A small laser scanner looks out of the front of a service robot and needs a mount on the steel deck. Its underside must sit level, 9 mm above the deck, so that the beam runs at the right height. The scanner weighs 105 g, has a 56 mm square base and takes four M3 screws from below, 21 mm either side of its centre both ways. The deck offers two M3 threads, 56 mm left and right of the centreline and 28 mm behind the scanner's centre. Between them stand four caster nuts, 11 mm across and 4 mm high, with screw tips 6 mm above the deck. They lie 27 mm either side of the centreline, 16 mm ahead of the scanner's centre and 26 mm behind it. We need 100 a year, for indoor use.

The mount has to hold a light scanner 9 mm up and bridge four screw tips that stand 6 mm high. A folded strip does both. I cut it from 1.5 mm DC01 by laser, bend it into a low hat and zinc-plate it; at 100 a year that needs no tool of its own.

The underside of the crown is 7.5 mm above the deck, which clears the tips by 1.5 mm. The legs slope down at 30 degrees to flat feet that reach 64 mm out, with 3.4 mm holes over the two deck threads. These lie well outside the 56 mm base, so a driver reaches them with the scanner in place.

The threads are 28 mm behind the scanner's centre, so the crown runs forward as a flat 56 mm plate under the whole base. The scanner is screwed on from below first, and the pair then goes on to the deck.

The part in CadQuery (millimetres):

```python
"""Scanner bracket. The origin lies on top of the deck, midway between its two threads and 28 behind the scanner's centre; -y is forward, z is up. DECK_Z and SCANNER_Z are heights above the floor."""

from math import radians, tan
import cadquery as cq

BOTH = (1, -1)
DECK_Z = 112
DECK_T = 3
DECK_TOP = DECK_Z + DECK_T
STEEL_T = 1.5
SCANNER_AHEAD = 28
SCANNER_Z = 124
CLEARANCE = {2.5: 2.9, 3: 3.4, 4: 4.5, 5: 5.5, 6: 6.6, 8: 9}


def corners(x, y, at=(0, 0)):
    return [(at[0] + i * x, at[1] + j * y) for i in BOTH for j in BOTH]


SCANNER_FEET = 56
SCANNER_H = SCANNER_Z - DECK_TOP
SCANNER_HOLES = [(s * SCANNER_FEET, 0) for s in BOTH] + corners(21, 21, (0, -SCANNER_AHEAD))


def folded(half, t):
    """A bent strip, 56 wide, with an inside radius of one thickness."""

    def inside(edge):
        c = edge.Center()
        return abs(c.x) < SCANNER_FEET and abs(c.z - SCANNER_H / 2) < SCANNER_H / 2 - t / 2

    def outside(edge):
        c = edge.Center()
        return abs(c.x) < SCANNER_FEET and abs(c.z - SCANNER_H / 2) > SCANNER_H / 2 - t / 2

    return (
        cq.Workplane("XZ")
        .polyline(half + [(-x, z) for x, z in half[::-1]])
        .close()
        .extrude(28, both=True)
        .edges("|Y")
        .filter(inside)
        .fillet(t)
        .edges("|Y")
        .filter(outside)
        .fillet(2 * t)
    )


def make_scanner_bracket():
    crown, rise = 32, SCANNER_H - STEEL_T
    foot, end = crown + rise / tan(radians(30)), SCANNER_FEET + 8
    # the bends' corners lie this far to either side of the middle line's
    miter = STEEL_T / 2 * tan(radians(15))
    half = [
        (crown + miter, SCANNER_H),
        (foot + miter, STEEL_T),
        (end, STEEL_T),
        (end, 0),
        (foot - miter, 0),
        (crown - miter, rise),
    ]
    plate = (
        cq.Workplane("XY", origin=(0, -SCANNER_AHEAD, rise))
        .rect(56, 56)
        .extrude(STEEL_T)
        .edges("|Z")
        .fillet(6)
    )
    holes = (
        cq.Workplane("XY")
        .pushPoints(SCANNER_HOLES)
        .circle(CLEARANCE[3] / 2)
        .extrude(SCANNER_H + 1, both=True)
    )
    return folded(half, STEEL_T).union(plate).cut(holes)


result = make_scanner_bracket()
```
